Three of these stabilise a light model rocket, and 6,000 are needed a year. Each is glued edge-on along a paper body tube 34 mm in outside diameter. The tube is free for 90 mm forward from its rear end, which is the datum, and the part may reach up to 50 mm behind it. Nothing may stand more than 100 mm from the tube's axis. The centre of pressure should lie as far back as possible. The rocket lands on grass at up to 6 m/s, often on a tip, and flies again. Each may weigh 2.5 g at most, and the safety code forbids metal.

Area far back and little mass are what count here. I cut the fin from 1.5 mm cedar sheet: 3,780 mm² x 1.5 mm x 0.37 g/cm³ gives 2.1 g, while 2 mm sheet would give 2.8 g and break the limit.

The root is 70 mm long and starts flush with the tube's end. The leading edge sweeps back 45 degrees over a 70 mm span to a 38 mm tip, which ends 38 mm behind the tube and 87 mm from its axis.

The grain follows the leading edge. In this outline every fibre then starts at the glued root, so no corner hangs on cross-grain wood alone. The edges stay square, as a flat cutter leaves them. The exposed tip is the first thing to touch the ground, and that is the price of the sweep.

The model, in CadQuery:

```python
"""Fin."""

import cadquery as cq

FIN_T = 1.5
FIN_ROOT, FIN_TIP, FIN_SPAN, FIN_SWEEP = 70, 38, 70, 70
FIN_OUTLINE = [(0, 0), (FIN_ROOT, 0), (FIN_ROOT - FIN_SWEEP, FIN_SPAN), (FIN_ROOT - FIN_SWEEP - FIN_TIP, FIN_SPAN)]

result = cq.Workplane("XY").polyline(FIN_OUTLINE).close().extrude(FIN_T / 2, both=True)
```
